We need 500,000 clear, inert reagent containers a year, each holding 550 ml or more to the brim, marked every 100 ml up to 400, within 95 mm across, 195 mm high and 430 g, steady on a 10 degree slope and fit for 121 C steam and sudden changes of 100 K. Measured down from the rim, a GL 45 cap (pitch 4 mm; neck major 44.3 to 45.0, minor 41.6 to 42.3) has its thread from 3 to 15 mm, presses a seat 34 mm across onto the rim with about 155 N, and pushes a flexible lip of 30.45 mm, 4 mm deep into a 30 mm bore; nothing may be wider than 45 mm in the top 24 mm. A springy pouring ring also rests on the rim outside 35.8 mm and clips on by an inward bead of 37.7 mm, 3 mm down.

Heat shock picks the material: borosilicate 3.3 expands about a third as much as soda-lime glass. At this volume I blow it in an iron mould, with neck ring and plunger forming the finish, then anneal it.

The body is 86 mm across with a 3.5 mm wall, so 100 ml fills 20.4 mm of height. The scale is fired enamel on ridges 0.2 mm high, because cut lines would weaken the wall. The middle of the base is pushed up 2 mm, and the bottle stands on dots out to 34 mm radius, which is ample for the slope.

At the mouth, a cone from 31.2 mm leads the cap's lip into the bore. Outside, a 38.4 mm bead stretches the ring by 0.35 mm a side, and an 18 degree flank below it draws the ring down onto the rim. The tongs lift the hot bottle by a 49 mm collar, 26 mm below the rim.

The part in FreeCAD (millimetres):

```python
"""Bottle. Heights count up from the bench it stands on; the rim, from which the brief measures down, is at 176."""

import FreeCAD as App
import Part
from FreeCAD import Vector
from math import acos, cos, pi, radians, sin, tan

THREAD_D = 45
ROOT_D = 42
BODY_D = 86
WALL = 3.5
BASE = 4.5
PUSH_UP = 2
PUSH_UP_D = 54
HEEL_D = 80.5  # the wall draws in to this at the floor
HEEL_H = 12
HEEL_R = 4.5
STIPPLE_ROWS = 3  # the bottle stands on these dots, which take the bench's scratches and let water out
STIPPLE_DOTS = 72
STIPPLE_D = 60
STIPPLE_PITCH = 2
STIPPLE_R = 0.8
STIPPLE_TIP_R = 0.25
STIPPLE_H = 0.3
SHOULDER_Z = 107  # where the shoulder's cone meets the body's cylinder
SHOULDER_ANGLE = 32
SHOULDER_R = 45
RIDGE_ANGLE = 23  # place of the ridge along the shoulder's arc, just over the 500 ml level
RIDGE_R = 2.5
RIDGE_H = 0.3
NECK_D = 44
NECK_R = 12
NECK_WALL = 4.5
COLLAR_Z = 150
COLLAR_D = 52  # where its flanks meet; rounded, it is 49 across
COLLAR_BELOW = 3.6
COLLAR_ABOVE = 2.8
COLLAR_R = 2
MARKS_ML = (100, 200, 300, 400)
MARK_ARC = 27
MARK_R = 0.7
MARK_H = 0.2  # each line lies on a low round ridge, higher than enamel alone would stand
RIM_Z = 176
BORE_D = 30
MOUTH_D = 31.2  # a cone leads the cap's lip in
MOUTH_H = 1.8
MOUTH_R = 0.8
THREAD_TOP = RIM_Z - 4.8
THREAD_BOTTOM = THREAD_TOP - 11
FLANK = 0.8  # run-out at each end of the thread
BEAD_D = 38.4  # holds the pouring ring
BEAD_H = 2.4
BEAD_LAND = 0.3  # the straight part
BEAD_TOP_D = 37.8  # a long cone above the land stretches the ring gently
BEAD_FLANK = 18  # degrees; on this cone under the land the ring draws itself down onto the rim
BEAD_R = 0.7
GROOVE = 0.4  # depth under the bead
GROOVE_R = 0.3
ROOT_R = 0.5
CONE = tan(radians(SHOULDER_ANGLE))
HALF_CONE = tan(radians(SHOULDER_ANGLE / 2))
NECK_Z = SHOULDER_Z + (BODY_D - NECK_D) / 2 / CONE
ORIGIN = Vector(0, 0, 0)
AXIS = Vector(0, 0, 1)


def half_section(*corners):
    """The edges of an outline from its corners: (radius, height), or (radius, height, rounding)."""
    points = [Vector(c[0], 0, c[1]) for c in corners]
    bends = []
    for i, corner in enumerate(corners):
        point = points[i]
        rounding = corner[2] if corner[2:] else 0
        if not rounding:
            bends.append((point, None, point))
            continue
        back = (points[i - 1] - point).normalize()
        ahead = (points[(i + 1) % len(points)] - point).normalize()
        half_angle = back.getAngle(ahead) / 2
        trim = rounding / tan(half_angle)
        middle = point + (back + ahead).normalize() * (rounding / sin(half_angle) - rounding)
        bends.append((point + back * trim, middle, point + ahead * trim))

    edges = []
    for i, (start, middle, end) in enumerate(bends):
        edges.append(Part.LineSegment(bends[i - 1][2], start).toShape())
        if middle is not None:
            edges.append(Part.Arc(start, middle, end).toShape())
    return edges


def make_face(edges):
    """A face inside a closed outline."""
    return Part.Face(Part.Wire(edges))


def add_ridge(edges):
    """Put the ridge into the shoulder's arc."""
    centre = Vector(BODY_D / 2 - SHOULDER_R, 0, SHOULDER_Z - SHOULDER_R * HALF_CONE)

    def at(radius, angle):
        return centre + Vector(cos(angle), 0, sin(angle)) * radius

    offset = SHOULDER_R + RIDGE_H - RIDGE_R
    half_width = acos((SHOULDER_R**2 + offset**2 - RIDGE_R**2) / (2 * SHOULDER_R * offset))
    top = radians(SHOULDER_ANGLE)
    ridge = radians(RIDGE_ANGLE)
    low, high = ridge - half_width, ridge + half_width
    shoulder = [i for i, e in enumerate(edges)
                if isinstance(e.Curve, Part.Circle) and abs(e.Curve.Radius - SHOULDER_R) < 1e-4][0]
    edges[shoulder:shoulder + 1] = [
        Part.Arc(at(SHOULDER_R, 0), at(SHOULDER_R, low / 2), at(SHOULDER_R, low)).toShape(),
        Part.Arc(at(SHOULDER_R, low), at(SHOULDER_R + RIDGE_H, ridge), at(SHOULDER_R, high)).toShape(),
        Part.Arc(at(SHOULDER_R, high), at(SHOULDER_R, (high + top) / 2), at(SHOULDER_R, top)).toShape(),
    ]


def bottle_outside():
    """Half section of the bottom plate, the blow mould and the neck ring."""
    groove, ledge, under_bead = BEAD_D / 2 - GROOVE, THREAD_TOP + FLANK, RIM_Z - BEAD_H
    base = [(0, PUSH_UP), (PUSH_UP_D / 2 - 8, PUSH_UP, 30), (PUSH_UP_D / 2, STIPPLE_H, 10), (HEEL_D / 2, STIPPLE_H, HEEL_R)]
    body = [(BODY_D / 2, HEEL_H, 40), (BODY_D / 2, SHOULDER_Z, SHOULDER_R), (NECK_D / 2, NECK_Z, NECK_R)]
    collar = [(NECK_D / 2, COLLAR_Z - COLLAR_BELOW, COLLAR_R), (COLLAR_D / 2, COLLAR_Z, COLLAR_R),
              (ROOT_D / 2, COLLAR_Z + COLLAR_ABOVE, COLLAR_R)]
    thread = [(ROOT_D / 2, THREAD_BOTTOM - FLANK, ROOT_R), (THREAD_D / 2, THREAD_BOTTOM), (THREAD_D / 2, THREAD_TOP),
              (ROOT_D / 2, ledge, ROOT_R)]
    bead = [(groove, ledge, GROOVE_R), (groove, under_bead - GROOVE / tan(radians(BEAD_FLANK)), GROOVE_R), (BEAD_D / 2, under_bead, BEAD_R),
            (BEAD_D / 2, under_bead + BEAD_LAND, 1), (BEAD_TOP_D / 2, RIM_Z, BEAD_R), (0, RIM_Z)]
    outside = half_section(*base, *body, *collar, *thread, *bead)
    add_ridge(outside)
    return make_face(outside)


def bottle_room():
    """Half section of the room inside, to above the mouth."""
    inside, knee, throat = BODY_D / 2 - WALL, SHOULDER_Z - WALL * HALF_CONE, NECK_D / 2 - NECK_WALL
    floor = [(0, PUSH_UP + BASE), (PUSH_UP_D / 2 - 8, PUSH_UP + BASE, 30), (PUSH_UP_D / 2, BASE, 20), (inside, BASE, 10)]
    shoulder = [(inside, knee, SHOULDER_R - WALL), (throat, knee + (inside - throat) / CONE, NECK_R + WALL)]
    mouth = [(BORE_D / 2, THREAD_BOTTOM, 40), (BORE_D / 2, RIM_Z - MOUTH_H, 1.5), (MOUTH_D / 2, RIM_Z, MOUTH_R),
             (throat, RIM_Z), (throat, RIM_Z + 2), (0, RIM_Z + 2)]
    return make_face(half_section(*floor, *shoulder, *mouth))


def mark_heights():
    """The level of each marked volume, from the shape of the room."""
    level = SHOULDER_Z / 2
    room = bottle_room().revolve(ORIGIN, AXIS, 360)
    held = room.common(Part.makeBox(BODY_D, BODY_D, level, Vector(-BODY_D / 2, -BODY_D / 2, 0))).Volume
    return [round(level + (1000 * ml - held) / (pi * (BODY_D / 2 - WALL) ** 2), 1) for ml in MARKS_ML]


bottle = bottle_outside().cut(bottle_room()).Faces[0].revolve(ORIGIN, AXIS, 360)

marks = []
for z in mark_heights():
    circle = Part.Circle(Vector(BODY_D / 2 + MARK_H - MARK_R, 0, z), Vector(0, -1, 0), MARK_R)
    mark = make_face([circle.toShape()]).revolve(ORIGIN, AXIS, MARK_ARC)
    marks.append(mark.rotated(ORIGIN, AXIS, -90 - MARK_ARC / 2))

stipple = []
for i in range(STIPPLE_DOTS):
    angle = 2 * pi * i / STIPPLE_DOTS
    for k in range(STIPPLE_ROWS):
        r = STIPPLE_D / 2 + k * STIPPLE_PITCH
        stipple.append(Part.makeCone(STIPPLE_TIP_R, STIPPLE_R, STIPPLE_H, Vector(r * cos(angle), r * sin(angle), 0)))

result = bottle.multiFuse(marks + stipple).removeSplitter()
Part.show(result)
```
